This folding drone arm carries a rotor and its motor. Datum: rotor axis, x outward, z = 0 at the rotor's top.

Hinge: 3.8 mm posts at (-70, 3) in a pocket from z = -18.1 to -11.4. Its stop walls lie 4.5 mm at the top and 4.6 mm at the bottom off a centre line from (-60, 0) to the hinge. Fold: 116° toward +y. A sprung ridge, crest 4.7 mm from the hinge axis, stands at 237.5° open, 121.5° folded, and must hold both positions.

Motor: 7 x 20 mm, along x at z = -15.5, front at x = -9.4, air-cooled; two leads exit at the hinge. Bush: 3 mm, its 4 x 0.5 mm flange facing down at z = -11.36. A 12.1 mm gear turns below it.

An 18.2 mm round cover meets the pod at z = -18, with screws at (-9.8, ±6.6) and hooks at ±42°. A bottom cover screws on at x = -32.5 and -59. Another rotor folds past below z = -23.5.

Loads: 0.5 N thrust; 4 N landing, upward at x = 4. Yearly: 100,000.

The landing load governs: 4 N x 74 mm = 296 N·mm at the hinge. I use a deep ABS channel, open below so that a simple two-plate mould forms it and motor and wires drop in.

- Walls are 1 mm. The beam is 11.7 mm deep outboard and steps to 6.5 mm at the root to enter the pocket. Its underside at z = -21 clears the passing rotor by 2.5 mm.
- The wall on the open-stop side is doubled to about 2.0 mm from the neck to behind the hinge, less a 6.2 mm clearance bore round the hinge, which leaves about 1.5 mm there.
- The hinge eye is 4.0 mm, 0.2 mm over the post.
- Two bumps stand 0.65 mm proud of the root, 10 degrees off the ridge's resting places. The ridge bears on a bump's flank and presses the arm against its stop.
- Two 1.1 mm wide saddles seat the motor, glue keeps it from turning, and six slots above it let the downwash reach the can.
- The bush presses into a 2.96 mm hole. A gap in the hinge barrel lets the leads out.

The model, in build123d:

```python
"""Front left arm."""

import functools
import math
from collections import namedtuple
from build123d import *

SIDES = (1, -1)  # of the arm: +y, -y
DRAFT, SHUT_OFF = 1.0, 3.0  # of walls; of the edges of openings, where the halves of the mould meet
WALL = 1.15
THIN = 1.0  # arms and inner pieces
THIN_R = 0.5
CUT = Mode.SUBTRACT
SMALL_PILOT = 1.1
SMALL_SINK = 2.9
SMALL_BOSS = 3.2
Arm = namedtuple("Arm", "hinge hub_z angle pivot kink step fold tongue")
FRONT = Arm(hinge=(22.5, -27.5), hub_z=51, angle=-30.5, pivot=(-70, 3), kink=-60, step=-45.5, fold=116, tongue=(9.3, 1.7))
ARM_HALF, ARM_TOP, ARM_BOTTOM, ROOT_TOP, ROOT_BOTTOM = 4.65, -9.3, -21, -11.5, -18  # the rear hubs fold under the front arms with 2.5 clear
RAMP_X, RAMP_RUN, STEP_RUN, RAMP_SKEW, ARM_EDGE = -49.5, 3.5, 5, 33, 1.1
ARM_VENTS, ARM_VENT_Y, ARM_VENT = (-12, -17.2, -22.4), 2, (3.5, 1.5)
POD_R = 9.1
POD_TOP = -6.5
POD_SEAM = -18
EAR = (-9.8, 6.6)
FLARE = [(-17, 4.3), (-10.5, 5.2), (-5, 7.3)]  # the arm's side sweeps into the pod
POD_LUGS, LUG_TOP, LUG_RIB = (-42, 42), -12, (9.3, 1.2, 1.9)  # two ribs on each lug: radius, half pitch, diameter
SNAP_HALF = 1.2
SNAP_HEAD = 1.3
SNAP_PLAY = 0.15
SNAP_ROOM = 0.25  # between barb and lug once the cover is seated, so that every hook clicks in
SNAP_CATCH = LUG_TOP + SNAP_ROOM
COVER_SCREWS = [(-32.5, -16.3), (-59, -16.7)]  # x, level of the head
STOP_WALL = 2.5
POST_D = 3.8
POST_PLAY = 0.2
DETENT_AT = 207
DETENT_LEAD = 10
DETENT_RISE = 0.65
DETENT_R = 0.9
BUMP_HIGH = 1.2
MOTOR_D = 7
MOTOR_LONG = 20
MOTOR_X = -9.4
MOTOR_Z = -15.5
CRADLES, SADDLE = (-14.6, -26.5), 1.2  # narrow saddles let the downwash run from the upper vents along the can, round its ends and out below
GRIP = 0.04
COLLAR_TOP = -11.4
BUSH_D = 3
BUSH_LONG = 2.5
BUSH_FLANGE = (4, 0.5)
COLLAR_GAP = 0.04
UPPER_BUSH = COLLAR_TOP + COLLAR_GAP
POD_WELL = UPPER_BUSH + BUSH_LONG - 0.16


def lean(height, angle=DRAFT):
    return abs(height) * math.tan(math.radians(angle))


def turned(point, angle, about=(0, 0)):
    c, s = math.cos(math.radians(angle)), math.sin(math.radians(angle))
    x, y = point[0] - about[0], point[1] - about[1]
    return about[0] + c * x - s * y, about[1] + s * x + c * y


def polar(radius, angle, about=(0, 0)):
    return turned((about[0] + radius, about[1]), angle, about)


def rect(x0, x1, y0, y1):
    return [(x0, y0), (x1, y0), (x1, y1), (x0, y1)]


def shifted(points, by, closed=False):
    """A chain of points moved to its left, with mitred corners."""
    chain = [Vector(*p) for p in points]
    ways = [(b - a).normalized() for a, b in zip(chain, chain[1:] + chain[:closed])]
    pairs = zip([ways[-1] if closed else ways[0], *ways], ways + [ways[-1]] * (not closed))
    return [(p.X - by * (a + b).Y / (1 + a.dot(b)), p.Y + by * (a + b).X / (1 + a.dot(b))) for p, (a, b) in zip(chain, pairs)]


def inset(points, by):
    area = sum(a[0] * b[1] - b[0] * a[1] for a, b in zip(points, points[1:] + points[:1]))
    return shifted(points, by if area > 0 else -by, closed=True)


def plan(points, z):
    return Face(Wire.make_polygon([(x, y, z) for x, y in points]))


def block(points, z0, z1, mode=Mode.ADD, draft=DRAFT):
    """A plan drawn from z0 to z1, where the draft has narrowed it."""
    loft([plan(points, z0), plan(inset(points, lean(z1 - z0, draft)), z1)], ruled=True, mode=mode)


def posts(spots, d, z0, z1, mode=Mode.ADD, draft=0.6):
    """Round bosses, pins or cored holes of diameter d at z0, narrower at z1."""
    with Locations(*[Plane((x, y, z0), z_dir=(0, 0, z1 - z0)) for x, y in spots]):
        if draft:
            Cone(d / 2, d / 2 - lean(z1 - z0, draft), abs(z1 - z0), align=(Align.CENTER, Align.CENTER, Align.MIN), mode=mode)
        else:
            Cylinder(d / 2, abs(z1 - z0), align=(Align.CENTER, Align.CENTER, Align.MIN), mode=mode)


def holes(spots, d, z0, z1):
    posts(spots, d, z0, z1, CUT, draft=0)


def lead_in(spots, d, z, way, size=0.3):
    """A chamfer at the mouth of holes that run from z along way."""
    posts(spots, d + 2 * size, z, z + way * (size + 0.05), CUT, draft=45)


def ridges(room):
    """The sharp edges that stand out of a room: the inside corners of the walls round it."""
    sides = {}
    for face in room.faces():
        for edge in face.edges():
            sides.setdefault(edge, []).append((face.normal_at(edge @ 0.5), edge % 0.5))
    turn = lambda one, other: one[0].get_signed_angle(other[0], one[1])
    return ShapeList(edge for edge, pair in sides.items() if len(pair) == 2 and turn(*pair) > 30)


def hand(arm):
    """1 if the arm folds toward its own +y."""
    return 1 if arm.fold > 0 else -1


def arm_half(z):
    return ARM_HALF - lean(z - ARM_BOTTOM)


def arm_edge(arm, offset):
    """The line beside the arm's cranked centre line, from the pod to the hinge."""
    return shifted([(-5, 0), (arm.kink, 0), arm.pivot], -offset)


def arm_plan(arm, half, z):
    one, other = ([Vector(x, y, z) for x, y in arm_edge(arm, s * half)] for s in SIDES)
    end = Vector(*arm.pivot, z) + (one[2] - one[1]).normalized() * half
    chain = one[::-1] + other
    return Face(Wire([*(Edge.make_line(a, b) for a, b in zip(chain, chain[1:])), Edge.make_three_point_arc(other[2], end, one[2])]))


def ramp(arm, x, run, outer, inner, far, mode):
    """All between the level far and a face that steps, on a skew line, from outer to inner."""
    section = Face(Wire.make_polygon([(u, -70, z) for u, z in [(90, outer), (0, outer), (-run, inner), (-60, inner), (-60, far), (90, far)]]))
    place = Location((x, 0, 0), (0, 0, -hand(arm) * RAMP_SKEW))
    extrude(section.moved(place), amount=140, dir=(*turned((0, 1), -hand(arm) * RAMP_SKEW), 0), mode=mode)


def arm_underside(arm, lift=0, mode=CUT, far=-45):
    ramp(arm, arm.step + lift * 0.4, STEP_RUN, ARM_BOTTOM + lift, ROOT_BOTTOM + lift, far, mode)


def arm_beam(arm, wall):
    with BuildPart() as beam:
        top = ARM_TOP - wall
        loft([arm_plan(arm, arm_half(z) - wall, z) for z in (ARM_BOTTOM - 2 * wall, top)], ruled=True)
        if not wall:
            fillet([e for e in beam.edges().group_by(Axis.Z)[-1] if e.length > 30], ARM_EDGE)
        ramp(arm, RAMP_X + wall * 0.35, RAMP_RUN, top + 2, ROOT_TOP - wall, 5, CUT)
    return beam.part


def lead_window(arm):
    """The gap in the hinge barrel where the motor's leads leave"""
    neck = math.degrees(math.atan2(-arm.pivot[1], arm.kink - arm.pivot[0]))
    return [polar(r, neck + hand(arm) * a, arm.pivot) for r, a in ((3, 95), (6, 95), (6, 118), (6, 140), (3, 140))]


def stop_wall(arm):
    """The plan of the doubled wall, from where the neck meets its open stop to behind the hinge"""
    side = -hand(arm)
    inner, outer = ([Vector(*p) for p in arm_edge(arm, side * offset)[1:]] for offset in (STOP_WALL, ARM_HALF))
    ends = [b + (b - a) * 0.3 for a, b in (inner, outer)]
    return [(arm.kink + 9, side * (ARM_HALF - THIN + 0.3)), *((p.X, p.Y) for p in (inner[0], *ends, outer[0])), (arm.kink + 9, side * ARM_HALF)]


def detent_angle(arm, back=0):
    """The sprung ridge's angle round the hinge, less back, in the drone's axes, where the open arm points along arm.angle."""
    return hand(arm) * (DETENT_AT - back)


def flare(side):
    """The blend of the arm's side into the pod, rounded over like the arm's edge."""
    def section(z, step):
        curve = [Vector(x, side * (y - step), z) for x, y in FLARE]
        inner = [curve[-1], Vector(curve[-1].X, side * 2, z), Vector(curve[0].X, side * 2, z), curve[0]]
        return Face(Wire([Edge.make_three_point_arc(*curve), *(Edge.make_line(a, b) for a, b in zip(inner, inner[1:]))]))

    with BuildPart() as blend:
        loft([section(POD_SEAM, 0), section(ARM_TOP - 0.05, lean(ARM_TOP - POD_SEAM))], ruled=True)
        fillet(blend.edges().group_by(Axis.Z)[-1].sort_by(lambda e: side * e.center().Y)[-1], ARM_EDGE)
    return blend.part


def snap_ways(mode):
    """The ways behind the pod's lugs for the cover's hooks"""
    for angle in POD_LUGS:
        way = rect(POD_R - 2, POD_R + SNAP_PLAY, -SNAP_HALF - 0.1, SNAP_HALF + 0.1)
        block([turned(p, angle) for p in way], POD_SEAM, SNAP_CATCH + SNAP_HEAD + 0.1, mode, draft=0.6)


@functools.cache
def arm_shell(arm):
    seat, well = UPPER_BUSH + BUSH_FLANGE[1], POD_WELL
    with BuildPart() as saddles:
        for x in CRADLES:
            block(rect(x - 0.55, x + 0.55, -SADDLE, SADDLE), ARM_TOP, MOTOR_Z + 2.3)
        with Locations(Location((MOTOR_X - MOTOR_LONG / 2, 0, MOTOR_Z), (0, 90, 0))):
            Cylinder(MOTOR_D / 2 + 0.03, MOTOR_LONG, mode=CUT)
    with BuildPart() as room:
        add(arm_beam(arm, THIN))
        fillet([e for e in ridges(room.part) if (e @ 0.5).Z > MOTOR_Z and (e @ 0.5).X < MOTOR_X], THIN_R)
        with BuildSketch(Plane.XZ) as pod:
            Polygon((2.55, seat), (2.6, -10.1), (3.5, -9.7), (3.6, -8.3), (6.1, -8.3), (7.9, -10.6), (8.15, ARM_BOTTOM - 2), (0, ARM_BOTTOM - 2), (0, seat), align=None)
            fillet([*pod.vertices().group_by(Axis.Y)[-1], pod.vertices().sort_by(Axis.X)[-2]], THIN_R)
        revolve(axis=Axis.Z)
        add(saddles.part, mode=CUT)
        block(rect(MOTOR_X + 0.05, MOTOR_X + 1.1, -SADDLE, SADDLE), ARM_TOP, MOTOR_Z + 2.2, CUT)
        block(rect(COVER_SCREWS[0][0] + 1, MOTOR_X - MOTOR_LONG - 0.05, -0.6, 0.6), ARM_TOP, MOTOR_Z + 1, CUT)
        block(stop_wall(arm), ARM_TOP, ROOT_BOTTOM + WALL + 0.1, CUT, draft=0.6)
        posts([arm.pivot], POST_D + POST_PLAY + 2.2, ROOT_BOTTOM, ROOT_TOP - THIN)
        x, level = COVER_SCREWS[1]
        posts([(x, 0)], SMALL_SINK + 2.3, ROOT_BOTTOM, level + THIN + 0.05)
        block(rect(x - 0.8, x + 0.8, 0, -hand(arm) * ARM_HALF), ARM_TOP, level + THIN + 0.05, CUT)
        for x, level in COVER_SCREWS:
            posts([(x, 0)], SMALL_BOSS + 0.1, ARM_TOP, level + THIN, CUT)
    with BuildPart() as shell:
        add(arm_beam(arm, 0))
        arm_underside(arm)
        holes([(0, 0)], 2 * POD_R + 0.2, POD_SEAM, ARM_BOTTOM - 1)
        with BuildSketch(Plane.XZ):
            with BuildLine():
                Polyline((8.95, -10.6), (POD_R, POD_SEAM), (0, POD_SEAM), (0, well), (2.5, well), (2.55, -7.3), (5.2, -7.3), (5.6, POD_TOP), (6.1, POD_TOP))
                ThreePointArc((6.1, POD_TOP), (7.25, -7.2), (7.8, -8.5))
                ThreePointArc((7.8, -8.5), (8.6, -9.3), (8.95, -10.6))
            make_face()
        revolve(axis=Axis.Z)
        for angle in POD_LUGS:
            radius, half, d = LUG_RIB
            posts([turned((radius, s * half), angle) for s in SIDES], d, POD_SEAM, LUG_TOP)
            block([turned(p, angle) for p in rect(POD_R - 0.5, radius + 0.7, -half, half)], POD_SEAM, LUG_TOP, draft=0.6)
        for s in SIDES:
            add(flare(s))
            posts([(EAR[0], s * EAR[1])], 3, POD_SEAM, ROOT_TOP - 0.3)
            block(rect(EAR[0] - 1.1, EAR[0] + 1.1, s * 4, s * EAR[1]), POD_SEAM, ROOT_TOP - 0.6)
        clicks = [detent_angle(arm, back) - arm.angle for back in (DETENT_LEAD, abs(arm.fold) - DETENT_LEAD)]  # open and folded
        bumps = [polar(arm_half(ROOT_BOTTOM) + DETENT_RISE - DETENT_R, angle, arm.pivot) for angle in clicks]
        posts(bumps, 2 * DETENT_R, ROOT_BOTTOM, ROOT_BOTTOM + BUMP_HIGH, draft=0)
        posts(bumps, 2 * DETENT_R, ROOT_BOTTOM + BUMP_HIGH, ROOT_BOTTOM + BUMP_HIGH + 1, draft=35)  # leads the sprung ridge on as the pocket's upper half is lowered over the root
        add(room.part, mode=CUT)
        snap_ways(CUT)
        with BuildSketch(Plane.XY.offset(ARM_TOP)):
            with Locations(*[(x, s * ARM_VENT_Y) for x in ARM_VENTS for s in SIDES]):
                RectangleRounded(*ARM_VENT, 0.5)
        extrude(amount=-THIN - 0.01, mode=CUT)
        holes([(0, 0)], BUSH_D - GRIP, seat, well)
        lead_in([(0, 0)], BUSH_D - GRIP, seat, 1, 0.2)
        holes([(EAR[0], s * EAR[1]) for s in SIDES], SMALL_PILOT, POD_SEAM, POD_SEAM + 4.6)
        for x, level in COVER_SCREWS:
            holes([(x, 0)], SMALL_PILOT, level, level + 4.5)
        holes([arm.pivot], POST_D + POST_PLAY, ROOT_TOP - 2, ROOT_TOP + 1)
        lead_in([arm.pivot], POST_D + POST_PLAY, ROOT_TOP, -1)
        block(lead_window(arm), ROOT_BOTTOM - 1, ROOT_TOP - THIN, CUT, SHUT_OFF)
    return shell.part


result = arm_shell(FRONT)
```
